When a tracked carrier turns on the spot, the ground pushes its wheels sideways. The wheels hang from an upright 8 mm plate, which is held to the hull by short square stubs. The plate tends to bend just below a stub, and this brace prevents that.

Datum: the corner between the stub's underside and its hull flange.
- The stub is 50 mm wide and runs 87 mm out to the plate.
- The flange goes 30 mm down. Its M12 bolts lie 13 mm down, 38 mm to each side of the stub's middle.
- Washers of the wheels' pins lie on the plate from 80 mm down.
- Side force: 2.0 kN at the ground, 260 mm down, either way, shared by two braces under one stub.
- All three neighbours are steel and can be welded. Mud and water.
- 480 a year.

At the stub's underside the side force bends the plate with 2.0 kN × 260 mm = 520 N m. A brace that reaches 66 mm down the plate cuts the free lever to 194 mm, a quarter less, and still clears the pin washers by 14 mm.

At the flange it is only 22 mm deep, so its weld ends inside the flange's 30 mm. The sloping edge between these depths follows the falling load. A 12 mm flat at the plate's end avoids a feather edge that would burn away in welding.

The thickness is 5 mm. If 520 N m acts over 66 mm, two braces share 7.9 kN.

S355 is laser-cut flat and welded along three edges. It needs no holes and no left or right version.

Its two upper corners are cut off by 6 mm x 45 degrees. Square ones would land on the beads, about 4 mm, that weld the stub to flange and plate, and the brace wouldn't seat. The cut leaves 16 mm at the flange, where the 7.9 kN give 49 MPa, far below the 355 MPa at which S355 yields.

The model, in OpenSCAD:

```openscad
// Gusset. Its origin is the corner between a stub's underside and its flange.

$fn = 96;

HULL_HALF = 335;
PLATE_T = 5;
TRACK_X = 470;
CARRIER_IN = 28;  // inner faces of the carrier plates from the track's middle
CARRIER_T = 8;
GUSSET_DROP = [22, 66];
GUSSET_TOE = 12;
GUSSET_BEVEL = 6;  // clears the beads at both ends of the stub
PAD_T = 12;
CARRIER_BACK = CARRIER_IN + CARRIER_T;
STUB_L = TRACK_X - CARRIER_BACK - HULL_HALF - PAD_T;

module gusset() {
    rotate([90, 0, 0])
        linear_extrude(height = PLATE_T, center = true)
            polygon([
                [GUSSET_BEVEL, 0],
                [0, -GUSSET_BEVEL],
                [0, -GUSSET_DROP[0]],
                [STUB_L - GUSSET_TOE, -GUSSET_DROP[1]],
                [STUB_L, -GUSSET_DROP[1]],
                [STUB_L, -GUSSET_BEVEL],
                [STUB_L - GUSSET_BEVEL, 0]
            ]);
}

gusset();
```
